- Fulcrum of the backspring in a folding spoon. The spring, 1.9 mm thick and 7 mm deep here, bends over this pin each time the spoon turns.
- Highest force from the spring: 550 N, across the pin, shared by a 1 mm steel plate on each side.
- Stack, from the bare inner face: plate 1 mm, spring 1.9 mm, plate 1 mm, then an acetal cover about 2.6 mm thick at the pin, its surface sloping toward the handle's back.
- The inner face slides on another unit 0.15 mm away, so nothing may stand proud there; the outside lies in the hand.
- Holes are made to suit, but a larger one weakens the spring.
- It is driven in last, while a vice holds the spring bent.
- Water and food juices.
- One per set, 60,000 yearly.

The pin should be as thin as the load allows, since its hole sits where the spring bends hardest. At 2.4 mm, in double shear, 550 N gives 550/(2 × 4.5) ≈ 61 MPa, and the outer plate sees 275/2.4 ≈ 115 MPa in bearing, the countersunk inner one at most 275/(2.4 × 0.65) ≈ 176 MPa. Soft 304 stainless carries that, resists the food juices and can still be peened cold.

It is cut from wire with a pointed end, which finds the hole and draws the bent spring into line. Both ends are then spread into countersinks. The inner head is 3.2 mm across and 0.4 mm high, flush with the sliding face. The outer head opens in the same 45° cone and is dressed to the slope of the cover, so the finished pin is about 6.5 mm long and its outer end is slanted.

The model, in CadQuery:

```python
"""Spoon centre pin. Its bare inner face is z = 0, and its outer end points to -Z."""

import cadquery as cq

LENGTH = 101.6
BACK = [(0.7, 7.2), (15, 8.1), (35, 9.3), (56, 10), (75, 9.4), (88, 8), (95, 6.4), (100, 2.3), (LENGTH, -3), (99.7, -8), (95.5, -11.3)]
REAR_BELLY = [BACK[-1], (70, -9.1), (45.6, -9.7)]
FRONT_BELLY = [REAR_BELLY[-1], (25, -7.1), (1, -6.4)]
NOSE = [FRONT_BELLY[-1], (0, 0.5), BACK[0]]
LINER_T = 1
COVER_T = 3
CROWN = [(0, 0), (0.9, 0.03), (1.65, 0.11), (2.25, 0.24), (2.7, 0.45), (2.93, 0.68), (COVER_T, 0.88)]
NOSE_RUN, TAIL_RUN = 2, 9
CENTRE_PIN = (2.4, 2.5, 3.2)
CENTRE = (56, 6)
TOOL_T = 1.8
SIDE_PLAY = 0.1
SPRING_T = TOOL_T + SIDE_PLAY
UNIT_T = SPRING_T + 2 * LINER_T


def handle_outline():
    outline = cq.Workplane("XY").spline(BACK)
    for _, middle, end in (REAR_BELLY, FRONT_BELLY, NOSE):
        outline = outline.threePointArc(middle, end)
    return cq.Face.makeFromWires(outline.close().val())


def make_cover():
    """The whole crowned side of the handle; the acetal cover is its middle part."""
    outline = handle_outline()
    contours = []
    for height, share in CROWN:
        drawn_in = cq.Matrix([[1 - share * (NOSE_RUN + TAIL_RUN) / LENGTH, 0, 0, share * NOSE_RUN],
                              [0, 1 - share, 0, 0],
                              [0, 0, 1, height]])
        contours.append(outline.transformGeometry(drawn_in).outerWire())
    return cq.Solid.makeLoft(contours)


def crown_height(cover, at):
    line = cq.Edge.makeLine(cq.Vector(*at, 1), cq.Vector(*at, COVER_T + 1))
    return max(vertex.Z for vertex in line.intersect(cover).Vertices())


def sunk(d, head, top):
    """The (r, z) corners of a shank that opens to a head at height top, and on past it."""
    return [(d / 2, top - (head - d) / 2), (head / 2 + 1, top + 1), (0, top + 1)]


def pin_head(sizes):
    """The (r, z) corners of a countersunk head on z = 0."""
    d, _, head = sizes
    return [(0, 0), (head / 2, 0), (d / 2, (head - d) / 2)]


def dressed_pin(at, sizes):
    """From the bare inner face on z = 0 up through plates, spring and cover, before mirroring; the outer head is dressed to the cover."""
    d, _, head = sizes
    cover = make_cover()
    proud = (
        cq.Workplane("XY", origin=(0, 0, 1))
        .circle(head)
        .extrude(COVER_T + 1)
        .cut(cq.Workplane(obj=cover.translate(cq.Vector(-at[0], -at[1], 0))))
        .translate((0, 0, UNIT_T))
    )
    return (
        cq.Workplane("XZ")
        .polyline(pin_head(sizes) + sunk(d, head, UNIT_T + crown_height(cover, at)))
        .close()
        .revolve(360, (0, 0), (0, 1))
        .cut(proud)
    )


result = dressed_pin(CENTRE, CENTRE_PIN).mirror("XY")
```
